Inner half of a toy robot's left leg, a closed pod with the drive inside. X rearward, Y above the floor, Z outward from the seam.
- Outer half: 4 mm screw bosses at (-39.8, 12.6), ending at Z -0.9, and at (-21, 38) and (21.5, 14), ending at -0.6.
- Gear case: lugs on the last two, inner face Z 3.4, to be clamped; 4 mm feet ending at Z -2.9 at (-13.5, 13.5) and (4.6, 31).
- Wheel: 24 mm, at (4.8, 12), Z -3 to 2.
- Roller: 9 mm across, 4.4 wide, at (-22.9, 4.5), on a 1.5 x 10 pin.
- Hip spigot: 14 mm, at (-12, 28.5), seated at Z -10.5. Two screws 4.4 mm above and below centre, in 4 mm bosses ending at Z -9.6; motor leads pass between.
- A cemented 1 mm thigh cover, with 2 mm pegs at (-27, 33) and (13.5, 28).
- Pelvis side: Z -10.9.
- The toy must not topple at starts and stops. It weighs 222 g and falls 0.8 m.
- 100,000 a year.

This half joins the leg to the body through one spigot, so I start there. A land at Z -10.5 is left free of the cover, and a pad inside brings the wall under the screw heads to Z -8.2. The spigot's two screw bosses sink into sockets, which take the shear, and a 2.8 mm hole between them passes the leads.

The shell is ABS with a 2.1 mm wall, drawn along Z. Three screw tubes reach past the seam to Z 3.4. Two of them carry the gear case's lugs, so the screws that close the pod also clamp the drive. Two sockets take the case's feet.

The wheel well leaves 0.8 mm beside the tyre and 0.7 mm round it. The roller's pin lies in a blind hole, and the other half closes it in.

Against toppling, rounded fins at toe and heel come down to less than 2 mm from the floor. Above the thigh line the surface is sunk 1.1 mm, which takes the cover and its cement and leaves 1 mm of shell beneath them.

The model, in FreeCAD:

```python
"""Left pod inner."""

import math

import FreeCAD as App
import Part
from FreeCAD import Vector

FRONT = 1
REAR = -1
POD_WALL = 2.1
DRAFT = 0.75  # bosses and ribs
SHUT_DRAFT = 3  # windows and notches
FAR = 45  # beyond every shell
GAP = 0.1  # cemented joints
PILOT_DEPTH, CLEAR_D = 7.4, 2.3
BOSS_D, SOCKET_D, SOCKET_DEPTH, WELL_D, TUBE_D, WELL_FLOOR = 4.0, 4.2, 1.0, 4.2, 6.2, 1.2
POD = [(-47.7, 15), (-46.2, 24), (-42.6, 33.5), (-35.3, 41.2), (-25.3, 45.7), (-14, 47.3), (-2.7, 45.6), (7.5, 40.9),
       (17.7, 34.6), (26.5, 27.3),
       (32, 19), (32.5, 11), (27, 5.9), (16, 5.1), (2, 4.5), (-12, 4.1), (-26, 3.7), (-38, 3.9), (-45, 7.4)]
POD_IN = 10.5
POD_EDGE = 7.2
THIGH_LINE = [(-54, 32.6), (-46, 32.6), (-38.5, 32.2), (-31, 28.2), (-24.5, 21.4), (-17.5, 15.1), (-8.5, 13), (2, 14.4),
              (11, 19), (18, 24.8), (25.5, 27.4), (33, 28), (40, 28)]
COVER_T, COVER_PEGS, BEAD_W, BEAD_H = 1.0, [(-27, 33), (13.5, 28)], 2, 0.45
FINS, FIN_D, FIN_T = [(-42.3, 6.7), (28.4, 7)], 10.2, 3.2
TOE_SCREW, CASE_LUGS, POD_SEAT = (-39.8, 12.6), [(-21, 38), (21.5, 14)], -0.9
ROLLER_AT = (-22.9, 4.5)
ROLLER_D = 9
ROLLER_W = 4.4
HIP_AT = (-12, 28.5)
HIP_SCREWS = [(0, 4.4), (0, -4.4)]
HIP_SEAT = -9.6
HIP_PAD_Z = -8.2
SPIGOT_D = 14
TYRE_D = 24
TYRE_W = 5
TYRE_Z = -0.5
PIN_D = 1.5
AXLE_AT = (4.8, TYRE_D / 2)
CASE_WALL = 1.1
CASE_Z = 4.5
CASE_SCREWS = [(-13.5, 13.5), (4.6, 31)]
CASE_FOOT = CASE_Z - PILOT_DEPTH
TYRE_GAP = 0.8


def slope(degrees):
    return math.tan(math.radians(degrees))


def ease(t):
    return t * t * (3 - 2 * t)


def blend(rows, steps):
    """More rows, steps to each interval, on a closed cubic spline through the given ones."""
    n, columns = len(rows), []
    for p in zip(*rows):
        d = [0.0] * n
        for i in list(range(n)) * 20:
            d[i] = (3 * (p[(i + 1) % n] - p[i - 1]) - d[i - 1] - d[(i + 1) % n]) / 4
        spots = [(k // steps, (k // steps + 1) % n, k % steps / steps) for k in range(n * steps)]
        columns.append([p[i] + (p[j] - p[i]) * ease(t) + t * (1 - t) * ((1 - t) * d[i] - t * d[j]) for i, j, t in spots])
    return list(zip(*columns))


def skin(grid, inset=0.0):
    """The solid through level, closed sections of points, moved in by inset."""
    rows, count, wires = len(grid), len(grid[0]), []
    centre = Vector()
    for section in grid:
        for p in section:
            centre = centre + p
    centre = centre * (1.0 / (rows * count))

    def normal(i, j):
        along = grid[i][(j + 1) % count] - grid[i][(j - 1) % count]
        return along.cross(grid[min(i + 1, rows - 1)][j] - grid[max(i - 1, 0)][j]).normalize()

    out = math.copysign(1, normal(rows // 2, count // 2).dot(grid[rows // 2][count // 2] - centre))
    for i, section in enumerate(grid):
        points = [p - normal(i, j) * (out * inset) for j, p in enumerate(section)]
        if i in (0, rows - 1):  # the ends stay flat
            level = sum(p.z for p in points) / count
            points = [Vector(p.x, p.y, level) for p in points]
        curve = Part.BSplineCurve()
        curve.interpolate(Points=points, PeriodicFlag=True, Parameters=[float(j) for j in range(count + 1)])
        wires.append(Part.Wire([curve.toShape()]))
    return Part.makeLoft(wires, True, False, False, 8)


def beyond(side, level=0.0):
    """All that lies on one side of a plane square to Z."""
    return Part.makeBox(400, 400, 100, Vector(-200, -200, level if side > 0 else level - 100))


def outline(points, z, grow=0.0):
    """A closed wire at height z through corners (x, y, radius), grown outward."""
    corners = [Vector(p[0], p[1], z) for p in points]
    spans = []
    for i, corner in enumerate(corners):
        a = (corner - corners[i - 1]).normalize()
        b = (corners[(i + 1) % len(corners)] - corner).normalize()
        p = corner + Vector(a.y + b.y, -a.x - b.x, 0) * (grow / (1 + a.dot(b)))
        if len(points[i]) < 3:
            spans.append([p])
            continue
        radius, half = points[i][2] + grow, math.acos(a.dot(b)) / 2
        reach = radius * math.tan(half)
        spans.append([p - a * reach, p + (b - a).normalize() * (radius * (1 / math.cos(half) - 1)), p + b * reach])
    edges = []
    for span, following in zip(spans, spans[1:] + spans[:1]):
        if len(span) == 3:
            edges.append(Part.Arc(*span).toShape())
        edges.append(Part.LineSegment(span[-1], following[0]).toShape())
    return Part.Wire(edges)


def prism(points, start, end, draft=DRAFT):
    """An outline drawn from start to end along Z, widening by the draft."""
    return Part.makeLoft([outline(points, start), outline(points, end, abs(end - start) * slope(draft))], True, True)


def box(x0, x1, y0, y1, radius):
    return [(x0, y0, radius), (x1, y0, radius), (x1, y1, radius), (x0, y1, radius)]


def pin(at, d, start, end, draft=DRAFT, seam=-90):
    """A round boss or hole along Z, d across at its start, widening by the draft."""
    length = abs(end - start)
    if draft:
        body = Part.makeCone(d / 2, d / 2 + length * slope(draft), length)
    else:
        body = Part.makeCylinder(d / 2, length)
    turn = App.Rotation(Vector(0, 0, 1), seam) * App.Rotation(Vector(1, 0, 0), 180 if end < start else 0)
    body.Placement = App.Placement(Vector(at[0], at[1], start), turn)
    return body


def tubes(screws, mouth, end=-FAR):
    return [pin(at, TUBE_D, mouth, end) for at in screws]


def sockets(screws, seat, mouth):
    return [pin(at, SOCKET_D, seat, mouth + 0.5, 1.2) for at in screws]


def wells(screws, seat):
    holes = []
    for at in screws:
        holes += [pin(at, WELL_D, seat - WELL_FLOOR, -FAR), pin(at, CLEAR_D, seat, seat - WELL_FLOOR, 0)]
    return holes


LUG_Z = CASE_Z - CASE_WALL
POD_HIP_SCREWS = [(HIP_AT[0] + x, HIP_AT[1] + y) for x, y in HIP_SCREWS]


def pod(inset=0.0):
    rim, sections = blend(POD, 2), []
    for k in range(13):
        t = k / 12 * math.pi / 2 * 0.995
        rise, points = math.sin(t), []
        for i, (x, y) in enumerate(rim):  # a rounded edge that runs into a flat face
            after, before = rim[(i + 1) % len(rim)], rim[i - 1]
            along = Vector(after[0] - before[0], after[1] - before[1], 0).normalize()
            step = POD_EDGE * (1 - math.cos(t) * (1 - 0.03 * rise))
            points.append(Vector(x + along.y * step, y - along.x * step, 0.5 - (POD_IN + 0.5) * rise))
        sections.append(points)
    return skin(sections, inset)


def thigh_zone(shift=0.0, lean=2):
    """All above the edge of the thigh cover."""
    wires = []
    for z in (-2, 18):
        points = [Vector(x, y + shift - z * slope(lean), -z) for x, y in THIGH_LINE]
        ends = [points[-1], Vector(points[-1].x, 58, -z), Vector(points[0].x, 58, -z), points[0]]
        curve = Part.BSplineCurve()
        curve.interpolate(points)
        wires.append(Part.Wire([curve.toShape()] + [Part.LineSegment(a, b).toShape() for a, b in zip(ends, ends[1:])]))
    return Part.makeLoft(wires, True, True)


def hip_pad():
    """The land on which the hip spigot is screwed, where the inner cover is left out."""
    (x, y), r = HIP_AT, SPIGOT_D / 2 + 0.4
    return prism([(x - r, 9), (x + r, 9), (x + r, y + r, r - 0.5), (x - r, y + r, r - 0.5)], -POD_IN - 1, -4, 2)


def bump(at, d, start, end, radius):
    """A stud with a rounded lower end, d across at start; it runs on 2 above that."""
    stud = pin(at, d + 4 * slope(2), start + 2, end, -2, seam=90)
    return stud.makeFillet(radius, [min(stud.Edges, key=lambda e: e.CenterOfMass.z)])


def pod_skin():
    land = thigh_zone().cut(hip_pad()).cut(pod(COVER_T + GAP))
    bead = pod(-BEAD_H).common(thigh_zone(-BEAD_W, -0.6)).cut(beyond(REAR, 0.8 - POD_IN))  # bead along the cover's edge
    bumps = [bump(at, FIN_D, 0, -FIN_T / 2, 1.3) for at in FINS] + [bump(ROLLER_AT, 4.2, -1, -6.6, 1.5)]
    shell = pod().fuse(bead).fuse(bumps)
    return shell.cut(beyond(FRONT)).cut(land)


def pod_room():
    x, y = HIP_AT
    room = pod(POD_WALL).cut([pin(ROLLER_AT, 4.2, -1, -20)] + tubes(CASE_SCREWS, CASE_FOOT + SOCKET_DEPTH))
    for at in CASE_SCREWS:  # the gear case stands in these sockets
        socket = pin(at, SOCKET_D, CASE_FOOT, 0, 8).fuse(pin(at, BOSS_D - 1, POD_WALL - POD_IN + 0.3, CASE_FOOT, 1))
        room = room.fuse(socket)
    return room.cut(prism(box(x - 2.6, x + 2.6, y - 7, y + 7, 2.5), HIP_PAD_Z, -FAR))  # under the heads of the hip's screws


def pod_tubes():
    """The screw tubes, from past the seam down into the wall."""
    return tubes([TOE_SCREW, *CASE_LUGS], LUG_Z, POD_WALL - POD_IN - 0.2)


def pod_holes():
    wheel = pin(AXLE_AT, TYRE_D + 1.4, TYRE_Z - (TYRE_W / 2 + TYRE_GAP), 0.5, SHUT_DRAFT)
    roller = [pin(ROLLER_AT, ROLLER_D + 1, -(ROLLER_W / 2 + 0.2), 0.5, SHUT_DRAFT), pin(ROLLER_AT, PIN_D + 0.05, -5.1, 0, 0)]
    return [wheel, *roller, *sockets([TOE_SCREW, *CASE_LUGS], POD_SEAT, LUG_Z)]


def pod_windows():
    pegs = [pin(at, 2.1, -3, -20, 0.5) for at in COVER_PEGS]
    hip = []
    for at in POD_HIP_SCREWS:
        hip += [pin(at, SOCKET_D - 0.05, HIP_SEAT, -12, 5), pin(at, CLEAR_D, HIP_PAD_Z, HIP_SEAT, 0)]
    return [*pegs, *hip, pin(HIP_AT, 2.8, HIP_PAD_Z, -12), *wells([TOE_SCREW, *CASE_LUGS], POD_SEAT)]


def make_left_pod_inner():
    shell = pod_skin().cut(pod_room())
    shell = shell.fuse(pod_tubes())
    shell = shell.cut(pod_holes())
    return shell.cut(pod_windows())


result = make_left_pod_inner()
Part.show(result)
```
